- The fixed axle on which a crawler's idler wheel turns. All sizes run both ways from the wheel's middle plane.
- Two 6206 ball bearings sit in the wheel, with bore 30 and inner rings 40 across, from 14 to 30 mm.
- A loose sleeve on each side, bore 24.1, fills the space from 30.4 to 42 mm. The seals run on it.
- Fork arms stand from 42 to 54 mm. Their slots are 24.3 wide and open to the rear.
- The axle must clamp arms and sleeves solidly, yet never squeeze the bearings' inner rings sideways.
- Worst load: 18.5 kN across the axle, shared by both bearings.
- Wet mud outside the seals; 600 a year.

Clamping force has to pass the bearings by. So the axle steps from 30 down to 24 at 30.4 mm, and the sleeves press on that step instead of on the rings. In the middle a 37 mm collar ends at 13.6, which leaves each ring 0.4 mm free on both sides and stays below its 40 mm shoulder.

The axle stands still, so the rings can slip onto their 30 mm seats. I turn it from C45 and grind those seats.

The 24 mm ends fit the sleeves and slots. They stop at 52, 2 mm inside the arm's outer face, so the nut grips the arm and not the axle. M20 x 1.5 threads follow from 56 to 74.

The weakest loaded section is the 24 mm step: 9,250 N x 17.6 mm / 1,357 mm3 = 120 MPa, which C45 carries without hardening.

CAD program (CadQuery, mm):

```python
"""Idler axle."""

import cadquery as cq

B6206 = (30, 62, 16, 40)
END_FLOAT = 0.4  # beside the slip-fitted ring of each bearing of a pair, so that no nut or cover loads the balls

IDLER_SHOULDER = 14
IDLER_THREAD, IDLER_END = (20, 56, 74), 24
IDLER_JOURNAL = (IDLER_SHOULDER - END_FLOAT, IDLER_SHOULDER + B6206[2] + END_FLOAT)  # the nuts clamp the sleeves on the axle, and leave the inner rings free

d, start, end = IDLER_THREAD

collar = cq.Workplane("XY").cylinder(2 * IDLER_JOURNAL[0], 37 / 2).faces("|Z").edges().chamfer(0.3)
journals = cq.Workplane("XY").cylinder(2 * IDLER_JOURNAL[1], B6206[0] / 2).faces("|Z").edges().chamfer(0.3)
shoulders = cq.Workplane("XY").cylinder(2 * (start - 4), IDLER_END / 2).faces("|Z").edges().chamfer(0.7)
reliefs = cq.Workplane("XY").cylinder(2 * start, (d - 2.5) / 2)
thread = (
    cq.Workplane("XY")
    .workplane(offset=start)
    .circle(d / 2)
    .extrude(end - start)
    .faces(">Z")
    .edges()
    .chamfer(1.2)
)

result = (
    collar
    .union(journals)
    .union(shoulders)
    .union(reliefs)
    .union(thread)
    .union(thread.mirror("XY"))
)
```
